This axle carries two wheels of a pipe robot's bogie and is driven by a chain. It turns at 15 rpm, its ends in the wet.

From the bogie's middle plane, in mm:
- 6003 bearings (bore 17) start at ±45 and go outward. They are pressed on.
- Seals with 17 mm lips run between ±57 and ±65.
- Wheels: bore 15, from ±68 to ±104, with 5 mm keyways. A 15 × 21 × 1.5 washer backs each one; a cap with an M5 screw clamps it from outside.
- Sprocket: bore 17, from +26.5 to +44, with a 5 mm keyway. It must not shift.
- Loads: 750 N on one wheel, 30 N m, and 1.6 kN of chain pull.
- The wheels must come off without opening the box.

Yearly need: 60.

The shaft steps down from 20 mm in the middle to 17 at the bearings and 15 at the wheels, so everything goes on from its own end. It is turned from both ends and then keyseated. Stainless 303 suits the wet ends. It is soft for seal lips, but 15 rpm should wear it little.

The 20 mm body ends at −45, where it stops the left bearing, and at +26.5, where it stops the sprocket. A circlip groove of 16.2 mm beside the right bearing holds the sprocket's other side.

The 17 mm journals run on under the seals to ±66.5. There the shoulder is only 1 mm high, so the washer spreads the wheel's clamping force. The shaft ends 0.5 mm inside the wheel's face, so that the cap presses on the wheel and not on the shaft.

The keyseats are the weakest sections. With bending from wheel and chain at right angles, plus 30 N m, they see just under 100 MPa against a yield of about 240.

The part in build123d (millimetres):

```python
"""Rear axle."""

from build123d import *

PITCH = {3: 0.5, 4: 0.7, 5: 0.8, 6: 1, 8: 1.25, 10: 1.5}
LEAD_IN = 0.5
SIDES = (-1, 1)
TRACK_Y = 86
TYRE_W = 36
BOX_Y = 51
SIDE_T = 6
BOX_WALL = BOX_Y - SIDE_T
AXLE_BEARING = (17, 35, 10)
AXLE_BODY, WHEEL_SEAT, SEAT_PLAY = 20, 15, 0.02
WASHER_T = 1.5
KEY_W = 5
KEY_SHAFT = 3
SPROCKET_KEY_L = 16
WHEEL_KEY_L = 25
SPUR_Y = (0, 25)
SHAFT_GROOVE = 16.2
CLUTCH_WASHER_T = 1.5
SPROCKET_Y = (SPUR_Y[1] + CLUTCH_WASHER_T, BOX_WALL - 1)
Z = Vector(0, 0, 1)


def on(point, normal, across=None):
    """A place whose z points along normal: the mouth of a hole, the seat of a screw."""
    return Location(Plane(origin=point, z_dir=normal, x_dir=across))


def section(*corners):
    """Half section of a turned shape, from corners (diameter, z) or (diameter, z, chamfer)."""
    points = [Vector(c[0] / 2, 0, c[1]) for c in corners]
    outline = []
    for k, (point, corner) in enumerate(zip(points, corners)):
        beside = (points[k - 1], points[(k + 1) % len(points)])
        outline += [point + (p - point).normalized() * corner[2] for p in beside] if len(corner) > 2 else [point]
    return Face(Wire.make_polygon(outline))


def hole(*steps):
    """Cuts a round hole at the current places, through steps (diameter, depth)."""
    floor = [(0, -steps[-1][1])] if steps[-1][0] else []
    add(Solid.revolve(section((0, 0), *[(d, -depth) for d, depth in steps], *floor), 360, Axis.Z), mode=Mode.SUBTRACT)


def tapped(d, depth):
    """A blind thread, drilled three pitches deeper."""
    core, drill = d - PITCH[d], depth + 3 * PITCH[d]
    hole((d, 0), (d, depth), (core, depth), (core, drill), (0, drill + 0.3 * core))


def keyseat(shaft, z, length, angle=0):
    """A shaft's keyseat, at that angle from +x."""
    with BuildSketch(Plane.YZ.rotated((0, 0, angle)).offset(shaft / 2 - KEY_SHAFT)) as slot, Locations((0, z)):
        SlotOverall(length, KEY_W, rotation=90)
    extrude(slot.sketch, KEY_W, mode=Mode.SUBTRACT)


SPROCKET_KEY_Y = sum(SPROCKET_Y) / 2
AXLE_SHOULDER = TRACK_Y - TYRE_W / 2 - WASHER_T


def axle(*body):  # along z, which is the bogie's y; body gives its corners between the left bearing and the long journal
    journal, end_seat, end, clip = AXLE_BEARING[0], WHEEL_SEAT - SEAT_PLAY, TRACK_Y + TYRE_W / 2 - 0.5, BOX_WALL - 1.1
    with BuildPart() as shaft:
        revolve(section((0, -end), (end_seat, -end, LEAD_IN), (end_seat, -AXLE_SHOULDER), (journal, -AXLE_SHOULDER, 0.3), (journal, -BOX_WALL), (AXLE_BODY, -BOX_WALL), *body,
                        (journal, body[-1][1]), (journal, clip), (SHAFT_GROOVE, clip), (SHAFT_GROOVE, BOX_WALL), (journal, BOX_WALL),
                        (journal, AXLE_SHOULDER, 0.3), (end_seat, AXLE_SHOULDER), (end_seat, end, LEAD_IN), (0, end)), Axis.Z)
        keyseat(journal, SPROCKET_KEY_Y, SPROCKET_KEY_L)
        for s in SIDES:
            keyseat(WHEEL_SEAT, s * TRACK_Y, WHEEL_KEY_L)
        with Locations(on((0, 0, -end), -Z), Pos(0, 0, end)):
            tapped(5, 14)
    return shaft.part


result = axle((AXLE_BODY, SPROCKET_Y[0]))
```
